- Takes cold propane vapour from evaporator to compressor in a bench chiller.
- Positions are x from the cabinet's middle, y behind its front, z above the bench, in mm.
- Compressor stub: mouth at (-68, 275, 165), facing left, 8.1 bore. Evaporator outlet: mouth at (-20, 300, 330), facing down, 8.1 bore. Both are brazed, 9 deep.
- The compressor stands on rubber and can move 1 mm sideways and 1.5 mm upward; the evaporator is fixed.
- A 2.2 mm capillary is to be soldered along the line for at least 150 mm. It arrives from the front left and goes on up to (-20, 351, 330).
- 9 mm of foam goes round the line. The cabinet side is at x = -104, a post begins at y = 414, and the compressor's top is at z = 205.
- Up to 15 bar.
- Yearly need: 400.

The two mouths are close together, and a direct tube would be stiff against a compressor that moves. I make the line about 460 mm long instead, from annealed copper, 8 × 0.7 mm. It fits both sockets with 0.05 mm all round, and 15 bar gives 1.5 × 6.6 / (2 × 0.7) = 7 MPa.

From the stub it goes left, up, back, across, forward and up again. With legs in all three directions, any movement bends or twists a long one. It is stiffest against movement forward or back: I estimate 12 N per millimetre, which on the last upright leg of 95 mm gives 12 × 95 × 4 / 108 = 42 MPa per millimetre at the evaporator's mouth, still to be tested.

The loop lies level, 235 mm above the bench, so the capillary can rest on top of it for about 175 mm. Its last level leg passes under the evaporator's inlet, where the capillary turns straight up.

All bends have a 16 mm radius, two diameters. With its foam, the line clears the cabinet side and the post by 3 mm each, and the compressor's top by 17 mm.

CAD program (CadQuery, mm):

```python
"""Suction line."""

import cadquery as cq

STUB_X = 68
STUB_Y = 275
SUCTION_Z = 165
LINE_D = 8
LINE_WALL = 0.7
SOCKET = 9
LOOP_X, LOOP_Y, LOOP_Z, LOOP_R = -88, 398, 235, 16  # the suction line's loop takes up the compressor's movement
COIL_OUT = (-20, 300)
TAIL_Z = 330
LOOP = [(LOOP_X, LOOP_Y), (COIL_OUT[0], LOOP_Y)]
SUCTION = [(SOCKET - STUB_X, STUB_Y, SUCTION_Z), (LOOP_X, STUB_Y, SUCTION_Z), *[(*p, LOOP_Z) for p in ((LOOP_X, STUB_Y), *LOOP, COIL_OUT)], (*COIL_OUT, TAIL_Z + SOCKET)]
points = SUCTION
d = LINE_D
wall = LINE_WALL
radius = LOOP_R

path = cq.Wire.makePolygon([cq.Vector(*p) for p in points]).fillet(radius)

result = (
    cq.Workplane("YZ", origin=points[0])
    .circle(d / 2)
    .circle(d / 2 - wall)
    .sweep(cq.Workplane(obj=path))
)
```
